Background: the servo and gears that aim a ball launcher's head sit on a flat deck at the very top of the machine, in plain view. They need a cover against fingers, hair and stray balls. Datum: pan axis and the deck's upper face; y back, heights up.

- Deck edge: 88 by 111 mm, y −12 to 99, corner radius 8. A lip 2.5 mm high stands inside it, 83.4 by 106.4 mm over its outside.
- Two posts at (±20, 64) end at height 51.6, with pilot holes for 2.9 mm tapping screws. The heads are 5.5 mm across and 2.4 mm high, and mustn't stand proud.
- Servo: x ±27.5, y 22.6 to 42.6, top at height 50. Its lead leaves near the top and needs a few millimetres.
- Load: a ball's knock.
- It must come off with a screwdriver, for service.
- Yearly need: 4,000.

Height follows from what lies beneath. The servo ends at 50 mm, its lead wants about 5 mm, and the roof is 2 mm thick, so the cap is 57 mm high.

From 88 mm at the deck the width shrinks to 69 mm at the top, and front and back lean in too. The leaning sides shed balls, and give far more draft than the mould needs. The roof is flat over about 63 by 93 mm, so a ball can come to rest on it; it does no harm there, and is picked off by hand. ABS with a 2 mm wall stands the knocks, and a plain two-part tool makes it. The top edge has a 4 mm radius.

Two wells go down from the roof to the posts. Each has a 2 mm floor that lies on its post and leaves the screw head 1 mm below the surface. The posts carry the cap at the top, and the deck's lip centres it below with 0.3 mm of play, so two screws are enough.

CAD program (build123d, mm):

```python
"""Pan cap. The domed cover over the servo."""

import math
from build123d import *

FINE_DRAFT = 0.6
WALL = 2.5
THIN_WALL = 2
CLEAR_D = 3.2
WELL_D = 6.2
WELL_OUT_D = 9.4
CAP_POSTS = [(side * 20, 64) for side in (-1, 1)]
CAP_FRONT, CAP_BACK, CAP_H = -12, 99, 57
CAP_ROWS = ((0, 44, 0), (19, 43, 0.8), (38, 40, 2.5), (CAP_H, 34.5, 6))  # height, half width, set-back of front and back


def slope(angle):
    return math.tan(math.radians(angle))


def outline(points, radii=0):
    """A polygon, its corners rounded by one radius or by one each."""
    radii = radii if isinstance(radii, (list, tuple)) else [radii] * len(points)
    with BuildSketch() as sketch:
        with BuildLine():
            Polyline(*points, close=True)
        make_face()
        for point, r in zip(points, radii):
            if r:
                fillet(sketch.vertices().sort_by_distance((*point, 0))[0], r)
    return sketch.sketch


def oblong(x0, x1, y0, y1, r=0):
    return outline([(x0, y0), (x1, y0), (x1, y1), (x0, y1)], r)


def rod(d, start, end, angle=0):
    """A round post or core pin, d across at height start. It narrows toward end by the draft angle, or widens if that is negative."""
    plane, h = Plane((0, 0, start), z_dir=(0, 0, end - start)), abs(end - start)
    return Solid.make_cone(d / 2, d / 2 - h * slope(angle), h, plane) if angle else Solid.make_cylinder(d / 2, h, plane)


def boss(d, tip, root):
    return rod(d, tip, root, -FINE_DRAFT)


def cap_plan(half=CAP_ROWS[0][1], back=0, wall=0):
    return oblong(wall - half, half - wall, CAP_FRONT + back + wall, CAP_BACK - back - wall, 8 - wall)


CAP_SEAT = WALL + CAP_H - 3.4 - THIN_WALL


def cap_body(wall=0):
    with BuildPart() as part:
        for z, half, back in CAP_ROWS:
            with BuildSketch(Plane.XY.offset(min(z, CAP_H - wall))):
                add(cap_plan(half + (0.3 * wall if z == CAP_H else 0), back, wall))
        loft()
        fillet(part.faces().sort_by(Axis.Z)[-1].edges(), 4 - wall)
    return part.part


seat = CAP_SEAT - WALL
with BuildPart() as part:
    add(cap_body())
    add(cap_body(THIN_WALL), mode=Mode.SUBTRACT)
    with Locations(*CAP_POSTS):
        add(boss(WELL_OUT_D, seat, CAP_H - 1))
        add(boss(WELL_D, seat + THIN_WALL, CAP_H), mode=Mode.SUBTRACT)
        Hole(CLEAR_D / 2)

result = part.part
```
